Design the seal on the swinging vane of an air actuator. Zero is the chamber's middle, on the shaft axis.

The steel it sits on: core 10 diameter, blade 4 thick, 26 long, tip at 14.5 radius; beyond the blade, lands of 10.5 diameter. The chamber: bore 34, length 31, corner radius 2. The shaft's hole in each end wall opens to 11.3 diameter. Round the middle of the bore runs a vee 0.3 deep with 15 degree sides, where the housing parts.

A fixed seal rubs on the hub at 12.5 diameter. Two fixed stop faces lie 3 mm from the axis, and the vane must touch them 180 degrees apart, softly, with up to 0.02 J.

Pressure comes from either side, 1.5 to 10 bar, 15 at proof. At 1.5 bar the air gives only 0.58 N m, so drag matters. Air is dry, grease is put in once, 5 to 60 °C. Quantity 5,000 a year.

Low drag at 1.5 bar rules out a thick block squeezed in the bore. I use two thin lips, one for each direction of pressure, running round all three free edges. As moulded they stand 0.25 mm into the wall, and a groove behind each lets the air press it on. The waist between them runs 0.25 clear and stores grease.

It is nitrile of 70 Shore A, moulded and bonded onto the steel, so nothing can creep off the blade. The sides are 1 mm thick, which makes the vane 6 mm: half of that is the stop faces' 3 mm, so the touches lie 180 degrees apart, and the same rubber is the bumper.

Round the core a 1.25 mm sleeve forms the 12.5 track. It ends in a bead with a crest 0.3 wide that seals on each end wall. A ridge on the lips fills the vee in the bore, which would otherwise leak past the tip.

The part in CadQuery (millimetres):

```python
"""Vane seal."""

import math
import cadquery as cq

LEAD_IN = 0.3
BORE_D, CHAMBER_L, CORNER_R = 34, 31, 2
MOUTH_ANGLE = 15  # leads the seals into each half of the bore; a ridge on each seal fills the two lead-ins
MOUTH_L = LEAD_IN / math.tan(math.radians(MOUTH_ANGLE))
O_RING_BORE = 10.5
LAND_D = O_RING_BORE  # the O-rings run on these ground lands
HUB_D, VANE_T = 12.5, 6  # over the rubber, whose moulded sleeve is the stopper seal's track
CORE_D, BLADE_T, BLADE_ROOT_R = 10, 4, 2.5  # the steel under the rubber, as forged
RUBBER, SQUEEZE = 2.5, 0.25  # from the blade's edge to the wall, and how far each seal stands into its wall as moulded
BLADE_L, BLADE_TIP = CHAMBER_L - 2 * RUBBER, BORE_D / 2 - RUBBER
LIP_BACK = [(1.3, -0.25), (2.5, SQUEEZE), (2.75, SQUEEZE), (VANE_T / 2, 0)]
LIP_UNDERSIDE = [(BLADE_T / 2, -0.9), (VANE_T / 2, -0.55)]
BUMPER_EDGE = -1.7  # the groove's other wall
BEAD_W, BEAD_H = 0.3, 0.7  # the crest on each end of the hub


def seal_outline(y, beyond):
    """A seal's outline on a plane beside the axis: it follows the end walls, the bore and its lead-ins, and stands beyond them by so much."""
    tip, half = math.sqrt((BORE_D / 2 + beyond) ** 2 - y**2), CHAMBER_L / 2 + beyond
    r = CORNER_R + beyond
    return (
        cq.Workplane("XZ", origin=(0, y, 0))
        .moveTo(0, -half)
        .lineTo(tip - r, -half)
        .tangentArcPoint((tip, -half + r), relative=False)
        .lineTo(tip, -MOUTH_L)
        .lineTo(tip + LEAD_IN, 0)
        .lineTo(tip, MOUTH_L)
        .lineTo(tip, half - r)
        .tangentArcPoint((tip - r, half), relative=False)
        .lineTo(0, half)
        .close()
    )


def seal_loft(sections):
    """A ruled body through seal outlines, from their (y, beyond)."""
    wires = [seal_outline(y, beyond).val() for y, beyond in sections]
    return cq.Workplane(obj=cq.Solid.makeLoft(wires, True))


def make_vane_steel():
    """The blade and its core, with the start of the land at each end."""
    steel = (
        cq.Workplane("XY")
        .box(BLADE_TIP, BLADE_T, BLADE_L, centered=(False, True, True))
        .union(cq.Workplane("XY").cylinder(BLADE_L, CORE_D / 2))
        .edges("|Z").edges("<X").fillet(BLADE_ROOT_R)
    )
    for way in (-1, 1):
        land = cq.Workplane("XY", origin=(0, 0, way * BLADE_L / 2)).circle(LAND_D / 2).extrude(way * 2 * RUBBER)
        steel = steel.union(land)
    return steel


def vane_jacket():
    """The outside of the rubber, as moulded: two lips round the blade, a bumper on each side of it, and a sleeve over the hub with a bead at each end."""
    half, r = CHAMBER_L / 2 + SQUEEZE, HUB_D / 2
    jacket = seal_loft([(way * y, beyond) for way in (-1, 1) for y, beyond in LIP_BACK[::way]])
    for way in (-1, 1):
        jacket = jacket.cut(seal_loft([(way * y, beyond) for y, beyond in LIP_UNDERSIDE]))
    jacket = jacket.union(seal_outline(0, BUMPER_EDGE).extrude(VANE_T / 2, both=True))
    jacket = jacket.union(cq.Workplane("XY").cylinder(2 * half, r))
    for way in (-1, 1):
        dish = (
            cq.Workplane("XZ")
            .polyline([(0, way * half), (r - BEAD_W, way * half), (LAND_D / 2, way * (half - BEAD_H)), (0, way * (half - BEAD_H))])
            .close()
            .revolve(360, (0, 0, 0), (0, 1, 0))
        )
        jacket = jacket.cut(dish)
    return jacket


jacket, steel = vane_jacket(), make_vane_steel()

result = jacket.cut(steel)
```
